- Connects the base joint of a robot arm to the shoulder link, and passes 400 N m of peak torque without play.
- Datum: output face of the joint's bearing; the link lies on the positive side.
- The bearing's Ø84 inner ring stands 3 mm ahead of its fixed Ø112 outer ring. It has eight M6 threads on Ø68 from 22.5° and a Ø3.97 pin, 5 mm long, on Ø68 at 0°.
- The link slips over with a Ø108 bore and rests on a ledge, Ø92 to Ø108, at 9 mm. Its outside there is Ø118.
- The link arrives with its own drive inside, so it can be fastened only from outside.
- Through the centre goes a Ø20.8 cable sleeve. A cable post with an M3 stud stands on Ø56 at 180°.
- Indoors, covered.
- Yearly need: 300.

Because the link's inside is blocked, the joint is made in two steps. The disc is screwed to the open bearing first, and the link is then held from outside by screws into twelve M5 threads round the disc's rim.

Radial screws in clearance holes would let the link creep under torque. Four dowels on Ø99 therefore turn it, each with 400 / (4 × 0.0495) = 2,020 N at peak. Over 5 mm of a Ø4 dowel that presses 101 MPa on the disc, easy for 7075-T6. Their holes go right through, so disc and link can be reamed together; otherwise four dowels would never all bear. The price is a matched pair.

The disc is turned, 11 mm thick, with a 9 mm web. A recess 2 mm deep centres it on the inner ring and leaves 1 mm to the fixed ring. The M5 threads lie in mid-thickness.

The model, in build123d:

```python
"""Coupling disc 32. Z runs toward the link from the main bearing's seat, so the brief's datum, the output face, lies at z = 25.5."""

import math
from dataclasses import dataclass
from itertools import pairwise
from typing import NamedTuple
from build123d import *

SHOULDER_HEIGHT = 394
FOREARM = 422
SEAT = {"J1": 191, "J2": 28.5, "J3": 33.5, "J4": 224, "J5": 17.5, "J6": 200}
BAND_WIDTH = {"J1": 28.5, "J2": 12.5, "J3": 11.5, "J4": 10, "J5": 10.5, "J6": 10.5}
PILOT = 2  # depth of a centring recess
SLIP, MILLED_SLIP = 0.04, 0.1  # play of a pilot in a turned bore, and in a milled one
SENSOR_PLAY = 0.3  # of torque sensor and centring ring in the housing, which has no part in centring the gear
LEAD_IN = 0.3
PITCH = {2: 0.4, 2.5: 0.45, 3: 0.5, 4: 0.7, 5: 0.8, 6: 1, 8: 1.25}
CLEAR = {2: 2.4, 2.5: 2.9, 3: 3.4, 4: 4.5, 5: 5.5, 6: 6.6, 8: 9, 10: 11}
DOWEL_D = 4
DOWEL_PRESS = 0.01
HALF_STEP = 22.5  # between two interleaved rings of eight


class Knuckle(NamedTuple):
    """One end of a link: a drum about X that flows through a neck into a barrel along Z. Its dome looks to +X.
    The four outlines are corners (z, size, length over which the corner is eased)."""

    drum: float  # radius
    barrel: float  # radius
    length: float  # of the skin along Z
    back: tuple  # x of the dome and the neck's back
    crown: tuple  # radius of the back, seen along Z
    front: tuple  # x of the neck's throat
    waist: tuple  # half width
    blend: float  # between neck and drum
    cap_x: float  # the cap's seat
    cap_reach: float  # its radius on the neck's side
    rim_width: float = 4.75  # from the drum's outside to the cap's bore
    cheek: float = 0  # depth behind the seat of two cheeks that stiffen the rim


SHOULDER = Knuckle(60.5, 60.5, 200, back=((-100, 49, 1), (-27, 124, 54), (26, 124, 46), (87, 60.5, 45)), crown=((24, 77, 25), (79, 46, 25), (128, 60.5, 30)),
                   front=((70, 0, 18), (124, -60.5, 32)), waist=((86, 39, 25), (128, 60.5, 30)), blend=32, cap_x=81, cap_reach=67,
                   cheek=24)
WRIST = Knuckle(49, 49.5, 187, back=((-82, 83, 1), (-22, 116, 42), (22, 121, 38), (96, 49.5, 45)), crown=((20, 93, 25), (66, 42, 25), (120, 49.5, 30)),
                front=((59, 9, 18), (105, -49.5, 32)), waist=((67, 35, 25), (112, 49.5, 30)), blend=28, cap_x=91, cap_reach=56)
HUB = 3  # the output shaft's flange, between main bearing and flexspline
FLOAT = 0.8  # free on both sides of the tail bearings' inner rings; the sizes round that loop scatter by 0.5
CENTRING_WALL = 1.8
NOSE = 3  # the main bearing's inner ring stands out by this
SEAL_WIDTH, LARGE_WIDTH, SMALL_WIDTH = 4, 7, 4
SLEEVE_GROOVE = (2.2, 1.25)
BRAKE_LENGTH = 13
BRAKE_EAR = (9, 2)
HUB_FLOOR = 1.2
RING_THICK = 1.5
CHIP_HEIGHT, AIR_GAP = 0.9, 0.4
SHIM = 0.5
PLATE_THICK = 7
INNER_CIRCLE = 56
STANDOFF = 10


@dataclass(frozen=True)
class Size:
    """One size of joint. Stations run from the main bearing's seat toward the motor."""

    name: int  # size of the strain wave gear
    ratio: int
    torque: tuple  # rated, peak
    speed: int
    motor: tuple  # N m, amps: rated torque through a gear of 70 %, and 41 V of back EMF at most at full speed
    brake: tuple  # diameter, N m, watts: it holds 1.6 times weight and payload or more, and with the gear's friction slips under the peak torque
    screw: int
    bearing_d: float
    bearing_width: float
    bearing_circle: float
    inner_ring: float
    out_screw: tuple  # diameter, length, circle
    web: float
    flange: float
    sensor_front: float
    spoke: float  # width at its waist
    main_length: float
    spline_d: float
    spline_width: float
    spline_screw: tuple  # length, circle
    spline_dowel: tuple  # diameter, length, how far it stands in the torque sensor
    cup: tuple  # diameter, length to the circular spline
    boss: tuple  # diameter, thickness
    flex_screw: tuple  # diameter, length, circle
    wave_screw: tuple  # diameter, length, circle
    tube: tuple  # outside, bore, the sleeve's bore
    large: tuple  # number, bore, outside
    small: tuple
    seal: tuple  # shaft, outside
    stator: tuple  # outside, bore, length
    rotor_bore: float
    support_d: float
    support_circle: float
    grams: tuple  # main bearing, gear set, motor, brake

    spline_z = property(lambda s: HUB + s.cup[1])
    support_z = property(lambda s: s.spline_z + s.spline_width)
    seal_z = property(lambda s: s.support_z + PILOT)
    large_z = property(lambda s: s.seal_z + SEAL_WIDTH + 1.5)
    stator_z = property(lambda s: s.large_z + LARGE_WIDTH)
    stator_end = property(lambda s: s.stator_z + s.stator[2])
    brake_z = property(lambda s: s.stator_end + 1)
    plate_z = property(lambda s: s.brake_z + BRAKE_LENGTH)
    support_end = property(lambda s: s.plate_z - BRAKE_EAR[1])
    tail_z = property(lambda s: s.stator_end)
    hub_z = property(lambda s: s.tail_z + 2 * SMALL_WIDTH + FLOAT)
    carrier_z = property(lambda s: s.plate_z - 3)
    shaft_end = property(lambda s: s.plate_z + 1.7)
    deck_z = property(lambda s: s.plate_z + PLATE_THICK)
    rings_z = property(lambda s: s.deck_z - CHIP_HEIGHT - AIR_GAP - RING_THICK)
    shims_z = property(lambda s: s.rings_z - SHIM)
    tube_end = property(lambda s: s.shims_z - HUB_FLOOR)
    sleeve_end = property(lambda s: s.rings_z - 0.2)
    neck = property(lambda s: s.small[2] + 5)  # of the rotor shaft, inside the brake
    brake_hub = property(lambda s: (s.neck + 5, s.neck + 1))  # diameter, across its flats
    groove_d = property(lambda s: s.centring_bore - 2 * SLEEVE_GROOVE[1])
    board_z = property(lambda s: s.deck_z + STANDOFF)
    spokes_z = property(lambda s: s.flange + s.sensor_front)
    pilot_d = property(lambda s: s.cup[0] + 3)
    centring_bore = property(lambda s: s.inner_ring + 4)
    centring_d = property(lambda s: s.centring_bore + 2 * CENTRING_WALL)
    flange_bore = property(lambda s: s.centring_d + SENSOR_PLAY)
    sensor_bore = property(lambda s: min(s.inner_ring + 3, s.bearing_circle - 3 * s.screw + 0.6))
    face = property(lambda s: s.bearing_width + NOSE)  # of the output, ahead of the seat


LARGE = Size(32, ratio=160, torque=(178, 400), speed=90, motor=(1.6, 8), brake=(78, 1.7, 10), screw=5, bearing_d=112, bearing_width=22.5, bearing_circle=100, inner_ring=84,
             out_screw=(6, 20, 68), web=9, flange=7, sensor_front=11, spoke=16, main_length=35, spline_d=110, spline_width=14, spline_screw=(30, 100), cup=(82, 28),
             boss=(54, 4), flex_screw=(8, 20, 40), wave_screw=(3, 25, 33.5), tube=(25, 21, 18), large=(6808, 40, 52), small=(6705, 25, 32), seal=(43, 53),
             stator=(94, 58, 24), rotor_bore=47, support_d=108, support_circle=101, spline_dowel=(6, 14, 4.5), grams=(1150, 890, 620, 290))
SMALL = Size(17, ratio=100, torque=(31, 70), speed=180, motor=(0.45, 3), brake=(56, 0.45, 7), screw=3, bearing_d=70, bearing_width=16.5, bearing_circle=62, inner_ring=48,
             out_screw=(4, 16, 36), web=7, flange=5, sensor_front=7, spoke=6, main_length=25, spline_d=60, spline_width=6.5, spline_screw=(20, 54), cup=(44, 20),
             boss=(31, 3), flex_screw=(4, 12, 24), wave_screw=(2, 16, 21), tube=(15, 12, 10), large=(6805, 25, 37), small=(6702, 15, 21), seal=(28, 37),
             stator=(60, 38, 19), rotor_bore=30, support_d=73, support_circle=66.5, spline_dowel=(3, 8, 3), grams=(360, 150, 200, 150))


class Coupling(NamedTuple):
    """The disc on a roll joint's output. Four dowels in its face turn the next link, and radial screws under the band hold that on it."""

    size: Size
    knuckle: Knuckle
    seat: float  # the joint's seat along that link
    end: float  # of the link
    band: float
    d: float
    screw: tuple  # diameter, length


COUPLINGS = {"J1": Coupling(LARGE, SHOULDER, SHOULDER_HEIGHT - SEAT["J1"], 194.5, BAND_WIDTH["J1"], 108, (5, 16)),
             "J4": Coupling(SMALL, WRIST, FOREARM - SEAT["J4"], 181, BAND_WIDTH["J4"], 88, (3, 12))}
COUPLING_SCREWS = 12
COUPLING_LEDGE = 8


class Holes(NamedTuple):
    """Like holes that go down from a plane."""

    plane: Plane
    spots: tuple
    d: float
    depth: float
    kind: str = "drilled"  # or tapped, reamed, flat
    blind: bool = False
    sink: float = 0  # diameter of a countersink
    fine: float = 0  # pitch of a fine thread

    pitch = property(lambda h: h.fine or PITCH[h.d])
    drill = property(lambda h: h.d - h.pitch if h.kind == "tapped" else round(h.d - 0.2, 1) if h.kind == "reamed" else h.d)
    run_out = property(lambda h: 2 * h.pitch if h.kind == "tapped" else 0.6)  # of the drill, past tap or reamer


def polar(radius, degrees):
    return radius * math.cos(math.radians(degrees)), radius * math.sin(math.radians(degrees))


def circle_of(d, count=8, first=0):
    return tuple(polar(d / 2, first + 360 * k / count) for k in range(count))


def top(z, plane=Plane.XY):
    return plane.offset(z)


def under(z, plane=Plane.XY):
    """The plane at that height, looking the other way."""
    return Plane(plane.offset(z).origin, plane.x_dir, -plane.z_dir)


def radial(radius, degrees, z, plane=Plane.XY):
    """The plane that touches a cylinder there; its x runs along the axis."""
    out = plane.x_dir * polar(1, degrees)[0] + plane.y_dir * polar(1, degrees)[1]
    return Plane(plane.offset(z).origin + out * radius, plane.z_dir, out)


def steps(z, *rows):
    """Corners (diameter, z) of a stepped outline from z on; each row is a diameter and the z at which it ends."""
    return [corner for (_, start), (d, end) in pairwise([(0, z), *rows]) for corner in ((d, start), (d, end))]


def section(outside, inside=None, lead_in=LEAD_IN):
    """The closed half section between two outlines of rising z, with a lead-in on each square outside corner."""
    loop = [*outside, *(inside or [(0, outside[0][1]), (0, outside[-1][1])])[::-1]]
    loop = [Vector(d / 2, z) for (d, z), following in zip(loop, loop[1:] + loop[:1]) if math.dist((d, z), following) > 1e-6]
    corners = []
    for a, b, c in zip(loop[-1:] + loop, loop, loop[1:] + loop[:1]):
        come, go = (b - a).normalized(), (c - b).normalized()
        if lead_in and b.X and come.cross(go).Z > 0.99 and min((b - a).length, (c - b).length) > 2.2 * lead_in:
            corners += [b - come * lead_in, b + go * lead_in]
        elif abs(come.cross(go).Z) > 1e-6:
            corners.append(b)
    return [(2 * p.X, p.Y) for p in corners]


def turned(corners, plane=Plane.XY, mode=Mode.ADD):
    """Revolves a half section about the plane's normal."""
    with BuildSketch(Plane(plane.origin, plane.x_dir, -plane.y_dir)) as half:
        with BuildLine():
            Polyline([(d / 2, z) for d, z in corners], close=True)
        make_face()
    return revolve(half.sketch, Axis(plane.origin, plane.z_dir), mode=mode)


def drilled(*sets):
    tools = []
    for h in sets:
        pilot = steps(-h.depth - h.run_out, (h.drill, -h.depth)) if h.blind else []
        mouth = [(h.d, (h.d - h.sink) / 2), (h.sink, 0)] if h.sink else [(h.d, 0)]
        tool = turned(section([*pilot, (h.d, -h.depth), *mouth], lead_in=0), mode=Mode.PRIVATE)
        tools += [h.plane.location * Pos(x, y) * tool for x, y in h.spots]
    add(tools, mode=Mode.SUBTRACT)


def output_holes(s, plane=Plane.XY):
    """Screws, dowel and cable bracket of whatever a joint turns."""
    d, _, circle = s.out_screw
    face = under(s.face, plane)
    return [Holes(face, circle_of(circle, 8, HALF_STEP), CLEAR[d], s.web), Holes(face, circle_of(circle, 1), DOWEL_D, s.web, "reamed"),
            Holes(top(s.face + s.web, plane), circle_of(INNER_CIRCLE, 1, 180), 3, s.web + PILOT * (s.inner_ring < INNER_CIRCLE), "tapped")]


def coupling_screws(c, radius, plane=Plane.XY):
    return [radial(radius, 360 * k / COUPLING_SCREWS, c.size.face + (c.size.web - PILOT) / 2, plane) for k in range(COUPLING_SCREWS)]


def coupling_dowels(c, plane=Plane.XY, d=DOWEL_D - DOWEL_PRESS, beyond=0):
    """Reamed at the press size through disc and link, screwed together. The link's holes are then eased to H7, and the two stay a marked pair."""
    return Holes(under(c.size.face - PILOT, plane), circle_of(c.d - COUPLING_LEDGE - 1, 4, 45), d, PILOT + c.size.web + beyond, "reamed")


def coupling_section(c):
    s = c.size
    return section(steps(s.face - PILOT, (c.d - MILLED_SLIP, s.face + s.web)), steps(s.face - PILOT, (s.inner_ring + SLIP, s.face), (s.tube[1], s.face + s.web)))


def coupling_holes(c):
    d, length = c.screw
    return [Holes(spot, ((0, 0),), d, length - 3, "tapped", blind=True) for spot in coupling_screws(c, c.d / 2)]


c = COUPLINGS["J1"]

with BuildPart() as part:
    turned(coupling_section(c))
    drilled(*output_holes(c.size), coupling_dowels(c), *coupling_holes(c))

result = part.part
```
